A 3 mm formed ABS cover on a stage robot has a slot that wraps round its tail. The bare cut edge looks thin and flexes when a hand reaches through. Design an edging that is bonded behind it.

Datum: the floor under the axle, +y to the rear. The slot's floor is at z = 157 and its ceiling at z = 222. Its ends are at y = 135 at the floor and y = 141 at the ceiling, with 4 mm corner radii. At the slot the cover's outer face lies near y = 314 on the middle line and about 250 mm to each side at the seam. Switches and a charging socket on a panel at y = 235 must stay within easy reach through the slot. The edging must match the cover's ivory. Two are needed each year.

To make the cover look thick, the slot gets ledges that run inward to 20 mm behind the outer face. That is deep enough to read as a solid wall and leaves about 59 mm free before the panel, so a hand still gets to the switches.

The rim is one closed loop: floor and ceiling ledges that follow the cover's curve, joined by a short wall at each end. The walls are 3 mm thick and lie just outside the slot's outline, so their inner faces run flush with the cut edge. Their outer edges follow the cover's inner face, with 0.1 mm for glue. The ledges stiffen both lips against a push in or out. The end walls tie the lips together only at the slot's ends; round the tail nothing spans the slot, so there the loop does little to hold them at their distance.

Its long double curve would be awkward to bend from strip. It is sintered in PA12 in one piece, then filled, sanded and painted ivory.

The part in CadQuery (millimetres):

```python
"""Tail rim. It is drawn in its place from the brief's datum, and at the end turned about that origin to lie across the printer's chamber."""

import math
import cadquery as cq

WALL = 3
BOND = 0.1  # glue line behind a skin
CUTTER_R = 4  # corners of routed openings; their lips are left square
FAR = 600  # length of cutting bodies
TRUNK = [(-30, 276, -282, 278, 2.0, 2.2), (40, 267, -260, 290, 2.0, 2.25), (100, 260, -242, 299, 2.0, 2.35), (160, 252, -224, 308, 1.95, 2.45),
         (220, 245, -203, 320, 1.9, 2.55), (280, 240, -187, 330, 1.8, 2.65), (340, 240, -185, 336, 1.7, 2.65), (410, 246, -196, 338, 1.7, 2.6),
         (480, 255, -218, 338, 1.75, 2.55), (540, 259, -241, 337, 1.85, 2.4), (600, 262, -263, 337, 1.95, 2.27), (660, 265, -281, 338, 2.05, 2.15),
         (720, 268, -287, 340, 2.05, 2.08), (770, 265, -282, 337, 2.05, 2.05), (815, 254, -268, 324, 2.05, 2.05), (855, 238, -250, 304, 2.05, 2.05),
         (890, 217, -226, 279, 2.05, 2.05), (920, 193, -197, 250, 2.05, 2.05), (945, 167, -167, 218, 2.05, 2.05)]
SEAM_Y = 26
LEAN = 0.04  # draft of both halves at that seam
TAIL_SLOT = (157, 222, 135, 141)
RIM_DEPTH = 20


def inward(point, along, up, wall):
    """The point moved level, so that it lies wall behind the skin."""
    normal = along.cross(up).normalized()
    return point - cq.Vector(normal.x, normal.y, 0) * (wall / (1 - normal.z**2))


def flank(row, turn):
    """A point on a row of the trunk's back half, from +x round to -x."""
    z, half, _, back, _, fullness = row
    r = (abs(math.cos(turn)) ** fullness + abs(math.sin(turn)) ** fullness) ** (-1 / fullness)
    y = (back - SEAM_Y) * r * math.sin(turn)
    return cq.Vector((half - LEAN * y) * r * math.cos(turn), SEAM_Y + y, z)


def trunk(wall):
    """The room in the back half of the robot's trunk that lies wall behind its skin."""
    sections = []
    for k, row in enumerate(TRUNK):
        below, above = TRUNK[max(k - 1, 0)], TRUNK[min(k + 1, len(TRUNK) - 1)]
        turns = [math.pi * i / 16 for i in range(17)]
        points = [inward(flank(row, t), flank(row, t + 0.01) - flank(row, t - 0.01), flank(above, t) - flank(below, t), wall) for t in turns]
        skin = cq.Edge.makeSpline(points, parameters=list(range(17)))
        seam = cq.Edge.makeLine(points[-1], points[0])
        sections.append(cq.Wire.assembleEdges([skin, seam]))
    return cq.Workplane(obj=cq.Solid.makeLoft(sections))


def slot_cut(slot, grow=0):
    """A slot across the cover."""
    z0, z1, y0, y1 = slot
    return (
        cq.Workplane("YZ")
        .polyline([(FAR, z0 - grow), (y0 - grow, z0 - grow), (y1 - grow, z1 + grow), (FAR, z1 + grow)])
        .close()
        .extrude(FAR, both=True)
        .edges("|X and (not >Y)")
        .fillet(CUTTER_R + grow)
    )


def slot_liner(slot):
    """Floor, back wall and ceiling of a slot, bonded behind the skin."""
    return slot_cut(slot, WALL).cut(slot_cut(slot)).intersect(trunk(WALL + BOND))


part = slot_liner(TAIL_SLOT).cut(trunk(RIM_DEPTH))

# how long pieces lie in the printer
result = (
    part.rotate((0, 0, 0), (1, 0, 0), 90)
    .rotate((0, 0, 0), (0, 1, 0), 35)
    .rotate((0, 0, 0), (0, 0, 1), 45)
)
```
